This fixed base carries a robot's turning arm and houses its connectors; 1,000 a year. Datum: swivel axis at the underside, z up, rear +x, mm.

- Stand: four M16 on a 335 square; 12 mm dowels at (−100, −167.5), (100, 167.5).
- Reducer on z 243: barrel 222, 22 deep; fourteen M10 on 243. Under it, a 215 × 7 seal and an M8 grease outlet.
- Bottom cover 266: four M5 on 252.
- Connector plate 204 × 128 at x 316, z 75: M5 at 186 × 112.
- Valve box on z 138: M5 at (290, −18 ± 70); valve M3 at (296, −18 ± 15); passages 14 at (280, 38), 24 at (212, −18).
- Cable clamp: M5 at (182, 86), z 44 and 80.
- Stop block 96 × 38 at x −176, z 156: three M8, pitch 26, z 146.5.
- Earth: M5 at (268, 72, 38).
- Peak loads: 19,000 N m tilting, 1,800 N m turning, 24 kN at the stop.
- Hosed floor.

One hollow piece has to hold a precise reducer seat above a cable room, so I cast it in grey iron round a single core. Iron is stiff and damps well, and weight does no harm at the bottom.

A drum about 362 mm across, with walls of some 12 mm, rises from a 375 mm square plate 26 mm thick. It narrows to a turret under the reducer. Tilting is worst over a corner, where it pulls one floor screw by about 19,000 / (1.414 × 0.335) = 40 kN, which the plate's thick corners must carry. The rear box is open at its end, so the connector plate closes it and the core has a second support. The stop's screws enter a thickened boss inside the drum.

The mould parts at z 10, with 1.2° of draft both ways. Machined faces carry 3 mm of stock, except the connector face: its draft leaves 4 mm at the parting but only 1.3 mm at the top, which may not clean up. The pattern must stand 2 mm further out there before the base is cast; the model still lacks those 2 mm. The reducer's seat and the seal's seat are bored on one axis. A 6 mm hole drains the connector box.

The two dowels stand 390 mm apart. An m6 pin has at most 0.011 mm of play in a reamed H7 hole, so with two round holes a larger error of pitch jams the base on its stand. Only the hole at (−100, −167.5) is therefore round. The one at (100, 167.5) is a slot 12.02 wide and 14 long that points at the other hole, which leaves its pin almost 1 mm either way.

CAD program (FreeCAD, mm):

```python
"""Base."""

import math
import FreeCAD as App
import Part
from FreeCAD import Vector

DRAFT = 1.2  # degrees, from the parting of every casting
STOCK = 3  # on the machined faces of castings
SLIP = 0.02  # a dowel's slot is this much wider than the pin
LEAD_IN = 0.5
SLOT_ROOM = 2  # a dowel's slot is this much longer than the pin is thick
DRILL_POINT = 140
PITCH = {3: 0.5, 4: 0.7, 5: 0.8, 6: 1.0, 8: 1.25, 10: 1.5, 12: 1.75, 16: 2.0}
CLEAR = {3: 3.4, 4: 4.5, 5: 5.5, 6: 6.6, 8: 9, 10: 11, 12: 13.5, 16: 18}
CAP_HEAD = {3: 5.5, 4: 7, 5: 8.5, 6: 10, 8: 13, 10: 16, 12: 18, 16: 24}
WAYS = {"+X": (1, 0, 0), "-X": (-1, 0, 0), "+Y": (0, 1, 0), "-Y": (0, -1, 0), "+Z": (0, 0, 1), "-Z": (0, 0, -1)}


def facing(way, x=0, y=0, z=0):
    """A place on a face that looks that way."""
    x_dir = Vector(*WAYS["+Y" if "X" in way else "+X"])
    z_dir = Vector(*WAYS[way])
    return App.Placement(Vector(x, y, z), App.Rotation(x_dir, z_dir.cross(x_dir), z_dir, "ZXY"))


def pos(x, y, z=0):
    return App.Placement(Vector(x, y, z), App.Rotation())


def turn(angle):
    return App.Placement(Vector(), App.Rotation(Vector(0, 0, 1), angle))


def up(z):
    return pos(0, 0, z)


def down(z):
    return facing("-Z", z=z)


def polar(r, angle):
    return r * math.cos(math.radians(angle)), r * math.sin(math.radians(angle))


def ring(place, circle, count, start=0):
    return [place * pos(*polar(circle / 2, start + 360 * k / count)) for k in range(count)]


def grid(place, w, h):
    """Four places on a rectangle, or two on a line."""
    return [place * pos(u, v) for u in sorted({-w / 2, w / 2}) for v in sorted({-h / 2, h / 2})]


def placed(shape, place):
    return shape.transformed(place.toMatrix())


def outline(*corners):
    """A polygon of corners (u, v) or (u, v, radius)."""
    points, arcs = [Vector(c[0], c[1], 0) for c in corners], []
    for k, (corner, p) in enumerate(zip(corners, points)):
        if len(corner) == 2 or not corner[2]:
            arcs.append([p])
            continue
        a = (points[k - 1] - p).normalize()
        b = (points[(k + 1) % len(points)] - p).normalize()
        half, r = math.acos(a.dot(b)) / 2, corner[2]
        middle = (a + b).normalize() * (r / math.sin(half) - r)
        arcs.append([p + a * (r / math.tan(half)), p + middle, p + b * (r / math.tan(half))])
    edges = []
    for this, following in zip(arcs, arcs[1:] + arcs[:1]):
        if len(this) == 3:
            edges.append(Part.Arc(*this).toShape())
        if (this[-1] - following[0]).Length > 1e-6:
            edges.append(Part.LineSegment(this[-1], following[0]).toShape())
    return Part.Face(Part.Wire(edges))


def span(u0, u1, v0, v1, r=0):
    return outline((u0, v0, r), (u1, v0, r), (u1, v1, r), (u0, v1, r))


def rect(w, h, r=0):
    return span(-w / 2, w / 2, -h / 2, h / 2, r)


def prism(face, z0, z1):
    """A sketch in (x, y), from z0 to z1."""
    return face.translated(Vector(0, 0, z0)).extrude(Vector(0, 0, z1 - z0))


def drafted(u0, u1, v0, v1, r, z0, z1, edge=0):
    """A rounded rectangle in (x, y) that narrows from z0 to z1, with its far edge rounded."""
    inset = abs(z1 - z0) * math.tan(math.radians(DRAFT))
    near = span(u0, u1, v0, v1, r).translated(Vector(0, 0, z0))
    far = span(u0 + inset, u1 - inset, v0 + inset, v1 - inset, r - inset).translated(Vector(0, 0, z1))
    solid = Part.makeLoft([near.OuterWire, far.OuterWire], True, True)
    if edge:
        solid = solid.makeFillet(edge, [e for e in solid.Edges if abs(e.CenterOfMass.z - z1) < 0.01])
    return solid


def revolved(*corners):
    """Corners (r, z) or (r, z, radius), turned about z."""
    face = outline(*corners).rotated(Vector(), Vector(1, 0, 0), 90)
    return face.revolve(Vector(), Vector(0, 0, 1), 360)


def holes(places, d, depth, kind="drill", sink=None, through=True, above=0):
    """Drilled, reamed or tapped holes. sink: a counterbore's (diameter, depth); above: metal over the place."""
    drill, drill_depth = d, depth
    if kind == "tap":
        drill, drill_depth = round(d - PITCH[d], 1), depth + 2.5 * PITCH[d]
    elif kind == "ream":
        drill, drill_depth = d - 0.2, depth + 1.0
    r, core = d / 2, drill / 2
    mouth = [(sink[0] / 2, above), (sink[0] / 2, -sink[1]), (r, -sink[1])] if sink else [(r, above)]
    tip = (0, -drill_depth - core / math.tan(math.radians(DRILL_POINT / 2)))
    if through:
        end = [(0, -depth)]
    elif kind == "drill":
        end = [tip]
    else:
        end = [(core, -depth), (core, -drill_depth), tip]
    hole = revolved((0, above), *mouth, (r, -depth), *end)
    return [placed(hole, place) for place in places]


def tapped(places, d, depth, sink=None, above=0):
    return holes(places, d, depth, "tap", sink, False, above)


def cleared(places, d, depth, sunk=None, above=0):
    """Clearance holes for screws of size d; sunk: the depth of a counterbore for the head."""
    sink = None if sunk is None else (math.ceil(CAP_HEAD[d] + 1), sunk)
    return holes(places, CLEAR[d], depth, "drill", sink, True, above)


def seat(place, d, depth, fit=False):
    """A round recess whose floor lies at the place. fit: finished to H7, with a lead-in."""
    r = d / 2
    mouth = [(r, depth - LEAD_IN), (r + LEAD_IN, depth)] if fit else [(r, depth)]
    return placed(revolved((0, 0), (r, 0), *mouth, (0, depth)), place)


def dowel_slot(mouth, d, depth):
    """It holds its pin across, and leaves it room along x"""
    return placed(prism(rect(d + SLOT_ROOM, d + SLIP, (d + SLIP) / 2), 0, depth), mouth * up(-depth))


def in_line(place, other):
    """The place, turned so that its x lies on the line from the other."""
    way = place.Base - other.Base
    return place * turn(math.degrees(math.atan2(way.y, way.x)))


def flat(place, w, h, depth):
    """A face milled in passes along w, which run out at both ends."""
    return placed(prism(rect(w, h), 0, depth), place)


SWIVEL_BARREL, SWIVEL_BELOW = 222, 22
ENCODER_CABLE = 4.3
LEAD_GROMMET = (ENCODER_CABLE, 14, 8)
CLAMP_SCREWS = 36
BASE_SIDE, BASE_PLATE, BASE_HOLE_PITCH = 375, 26, 335
BASE_DOWELS = [pos(s * 100, s * BASE_HOLE_PITCH / 2) for s in (-1, 1)]
DOWEL, DOWEL_LENGTH = 12, 22
BASE_DOWEL_HOLE = holes([BASE_DOWELS[0] * down(0)], DOWEL, DOWEL_LENGTH / 2 + 0.5, "ream", through=False)
BASE_DOWEL_SLOT = dowel_slot(in_line(BASE_DOWELS[1], BASE_DOWELS[0]) * down(0), DOWEL, DOWEL_LENGTH / 2 + 0.5)  # it points at the round hole, to allow for an error of pitch
BASE_PARTING, BASE_DRUM, DRUM_TOP, TURRET_TOP = 10, 362, 172, 243
BOX_WIDTH, BOX_TOP, BOX_END = 200, 138, 316
BASE_OUTSIDE = [(0, 20), (BASE_DRUM / 2 + 5, 20), (BASE_DRUM / 2 + 5, BASE_PLATE), (BASE_DRUM / 2 + 1, BASE_PLATE + 4, 6), (BASE_DRUM / 2 - 2, DRUM_TOP, 8), (138, DRUM_TOP, 8),
                (136, TURRET_TOP + STOCK), (0, TURRET_TOP + STOCK)]
BASE_OPENING = 236
BASE_ROOM = [(0, -STOCK), (BASE_OPENING / 2, -STOCK), (BASE_OPENING / 2, BASE_PLATE, 5), (169, BASE_PLATE, 8), (167, DRUM_TOP - 12, 8), (123, DRUM_TOP - 12, 14), (123, 190, 10),
             (101, 204), (101, 224), (0, 224)]
BOX_ROOM = (-86, 86, BASE_PLATE, 124, 10)
SWIVEL_GEARBOX = up(TURRET_TOP)
PANEL = facing("+X", BOX_END, 0, 75)
PANEL_SCREW_PITCH = (186, 112)
VALVE_BOX = pos(290, -18, BOX_TOP)
VALVE_BOX_SCREWS = grid(VALVE_BOX, 0, 140)
VALVE, VALVE_SCREW_PITCH = pos(6, 0), 30
COIL_WIRE_HOLE = pos(-10, 56)
HOSE_ENTRY = pos(212, -18, BOX_TOP - 1)
BASE_CLAMP, BOX_WALL = facing("-Y", 182, BOX_ROOM[1], 62) * turn(90), 12  # on the far wall of the box, screwed from outside
DOG = facing("-X", 5 - BASE_DRUM / 2, 0, 156) * turn(180)  # its y points up
DOG_SIZE, DOG_SCREWS = (96, 38, 22), [pos(u, -9.5) for u in (-26, 0, 26)]
CARRIER_SEAL, DRAIN_GALLERY = (195, 215, 7), SWIVEL_GEARBOX * up(-SWIVEL_BELOW - 3)  # they close the swivel's grease room below
SWIVEL_DRAIN = facing("-X", -135, 0, 222)
BASE_BOLTS = holes(grid(up(BASE_PLATE - 1), BASE_HOLE_PITCH, BASE_HOLE_PITCH), CLEAR[16], BASE_PLATE - 1, sink=(32, 0), above=2)
BASE_CLAMP_SCREWS = cleared(grid(BASE_CLAMP * down(-BOX_WALL), CLAMP_SCREWS, 0), 5, BOX_WALL, 0, above=2)
BASE_PIN_PLACES = grid(up(BASE_PLATE), 260, BASE_HOLE_PITCH)
BASE_PINS = holes(BASE_PIN_PLACES, 10, BASE_PLATE + STOCK)
CONNECTOR_FACE = flat(PANEL, 214, 140, STOCK + 2)
EARTH = facing("+X", 268, 72, 38)
BASE_COVER, BASE_COVER_DIAMETER = down(6), 266
BOX_DRAIN = holes([facing("-Z", 286, 0, BASE_PARTING)], 6, BASE_PLATE - BASE_PARTING + 1)  # in the floor of the connector box
BASE_CUTS = [
    flat(down(0), BASE_SIDE + 4, BASE_SIDE + 4, STOCK),  # underside
    *BASE_DOWEL_HOLE, BASE_DOWEL_SLOT, *BASE_CLAMP_SCREWS,
    seat(BASE_COVER, BASE_COVER_DIAMETER + 2, 6),  # cover recess
    *tapped(ring(BASE_COVER, 252, 4, 45), 5, 10),  # cover
    flat(SWIVEL_GEARBOX, 280, 280, STOCK),  # reducer face
    seat(DRAIN_GALLERY, SWIVEL_BARREL, TURRET_TOP - DRAIN_GALLERY.Base.z, True),  # reducer seat
    seat(DRAIN_GALLERY * up(-CARRIER_SEAL[2]), *CARRIER_SEAL[1:], True),  # carrier seal
    *tapped([SWIVEL_DRAIN], 8, 13, sink=(17, 0), above=3),  # grease outlet
    *holes([SWIVEL_DRAIN], 6, 25),  # grease way
    *tapped(ring(SWIVEL_GEARBOX, 243, 14, 90), 10, 21),  # reducer
    *BASE_BOLTS,
    flat(pos(290, 0, BOX_TOP) * turn(90), 214, 64, 6),  # valve box pad
    *tapped(VALVE_BOX_SCREWS, 5, 9),  # valve box
    *tapped(grid(VALVE_BOX * VALVE, 0, VALVE_SCREW_PITCH), 3, 7),  # valve
    *holes([VALVE_BOX * COIL_WIRE_HOLE], LEAD_GROMMET[1], 15),  # coil wires
    *holes([HOSE_ENTRY], 24, 14, sink=(32, 0), above=2),  # hose entry
    *tapped(grid(PANEL, *PANEL_SCREW_PITCH), 5, 10),  # connector plate
    *tapped([EARTH], 5, 11),  # earth
    flat(DOG, DOG_SIZE[0], DOG_SIZE[1] + 2, 5),  # dog seat
    *tapped([DOG * p for p in DOG_SCREWS], 8, 16),  # dog
]


def base_skin():
    half = BASE_SIDE / 2
    skin = drafted(-half, half, -half, half, 14, BASE_PARTING, BASE_PLATE, 3)
    for solid in (
        drafted(-half, half, -half, half, 14, BASE_PARTING, -STOCK),
        revolved(*BASE_OUTSIDE),
        drafted(100, BOX_END - 4, -BOX_WIDTH / 2, BOX_WIDTH / 2, 9, BASE_PARTING, BOX_TOP, 5),
        drafted(BOX_END - 16, BOX_END + STOCK + 1, -BOX_WIDTH / 2 - 5, BOX_WIDTH / 2 + 5, 4, BASE_PARTING, BOX_TOP + STOCK),
        drafted(262, BOX_END - 4, -90, 90, 5, BOX_TOP - 5, BOX_TOP + STOCK),
    ):
        skin = skin.fuse(solid).removeSplitter()
    pit = revolved((0, -STOCK), (12, -STOCK), (12 - (6 + STOCK) * math.tan(math.radians(5)), 6, 2), (0, 6))
    return skin.cut([pit.translated(Vector(p.Base.x, p.Base.y, 0)) for p in BASE_PIN_PLACES])


def base_casting():
    casting = base_skin().cut(revolved(*BASE_ROOM))
    casting = casting.cut(placed(prism(span(*BOX_ROOM), 100, BOX_END + 10), facing("+X"))).removeSplitter()
    casting = casting.fuse(placed(prism(span(-9, 20, -18, 9, 6), -20, 0), EARTH)).removeSplitter()
    return casting.fuse(placed(prism(span(-38, 38, -20, 8, 6), -24, -6), DOG)).removeSplitter()


blank = base_casting()
cuts = [*BASE_PINS, *BOX_DRAIN, CONNECTOR_FACE, *BASE_CUTS]

result = blank.cut(cuts).removeSplitter()
Part.show(result)
```
